- Function: passes a ball screw's thrust to a vertical slide.
- Datum: the screw's axis, and the nut's flange face, heights upward.
- Nut: body 40 mm across and 41 long, pointing up; four holes for M6 on a 51 mm circle through its 10 mm flange.
- Slide: a flat plate 29 mm in front of the axis; screws can come through it.
- Behind: a fixed plate 34 mm from the axis. An inductive switch in it, 26 mm from the axis and 28 mm to one side, must sense this part at about 2 mm.
- Guide blocks stand 46 mm to each side. At the top of travel a rubber stop is 48 mm above the flange face.
- Thrust: 2,700 N rated, 8,100 N peak, both ways.
- The screw's line is known only after assembly.
- 20 a year.

At 8,100 N the joint with the slide matters most. Two M8 screws at about 15 kN each hold some 3.6 kN at a friction of 0.12: enough for the rated thrust, not for the peak. Two 8 mm dowels take the rest, at 80 MPa even if they carried it all. They are reamed at assembly, once the screw has found its line. The 29 mm offset makes 235 N m; with the screws 12 mm below the upper edge, that is 9.8 kN on each, still under their preload.

The bracket is milled from S235, 76 x 53 x 40 mm. Its width leaves 8 mm to each guide block, its height 8 mm to the rubber stop. The back face lies 24 mm from the axis, 2 mm from the switch, and steel is a good target for it.

The nut's bore is 40.6 mm, so the nut can settle on the screw's line before its flange is tightened. Bore and flange face are cut in one set-up, which keeps them square.

The model, in CadQuery:

```python
"""Nut bracket."""

import math
import cadquery as cq

PITCH = {6: 1, 8: 1.25}
LEAD_IN = 0.5
DOWEL_D = 8
BLOCK_H = 40
NUT_D = 40
NUT_CIRCLE = 51
PLATE_T = 19
RISER = (50, 70, 25)
RAIL_REBATE = 2
SCREW_Z = PLATE_T + 34
Z_RAIL_Z = PLATE_T + RISER[2] + BLOCK_H
SLIDE_Z = Z_RAIL_Z - RAIL_REBATE
NUT_BRACKET = (76, 53, 40)
NUT_SEAT = NUT_D + 0.6
NUT_OFFSET = SLIDE_Z - SCREW_Z


def row(count, pitch):
    return [(k - (count - 1) / 2) * pitch for k in range(count)]


def circle_of(d, z, angles=(45, 135, 225, 315)):
    return [(d / 2 * math.cos(math.radians(a)), d / 2 * math.sin(math.radians(a)), z) for a in angles]


def tapped(m, plane, depth):
    """A blind tapped hole, turned about the plane's y axis."""
    d = round(m - PITCH[m] + 0.01, 1)
    drill_depth = depth + 3 * PITCH[m]
    return (
        cq.Workplane(plane)
        .polyline([
            (0, 0),
            (m / 2, 0),
            (m / 2, depth),
            (d / 2, depth),
            (d / 2, drill_depth),
            (0, drill_depth + 0.3 * d),
        ])
        .close()
        .revolve(360, (0, 0, 0), (0, 1, 0))
    )


def reamed(plane, depth):
    """A blind dowel hole with a lead-in, turned about the plane's y axis."""
    d = DOWEL_D - 0.2
    return (
        cq.Workplane(plane)
        .polyline([
            (0, 0),
            (DOWEL_D / 2 + LEAD_IN, 0),
            (DOWEL_D / 2, LEAD_IN),
            (DOWEL_D / 2, depth),
            (d / 2, depth),
            (0, depth + 0.3 * d),
        ])
        .close()
        .revolve(360, (0, 0, 0), (0, 1, 0))
    )


wide, deep, high = NUT_BRACKET
bracket = (
    cq.Workplane("XY")
    .center(0, deep / 2 - NUT_OFFSET)
    .rect(wide, deep)
    .extrude(high)
    .edges("|Z")
    .fillet(2)
    .cut(cq.Workplane("XY").circle(NUT_SEAT / 2).extrude(high))
    .faces("<Z")
    .edges(cq.selectors.RadiusNthSelector(-1))
    .chamfer(LEAD_IN)
)

# "XZ" holes run up along Z, "XY" holes run along Y
holes = [
    (tapped(6, "XZ", 12), circle_of(NUT_CIRCLE, 0)),
    (tapped(8, "XY", 17), [(x, -NUT_OFFSET, 28) for x in row(2, 56)]),
    (reamed("XY", 14), [(x, -NUT_OFFSET, 11) for x in row(2, 60)]),
]
for hole, points in holes:
    for point in points:
        bracket = bracket.cut(hole.translate(point))

result = bracket
```
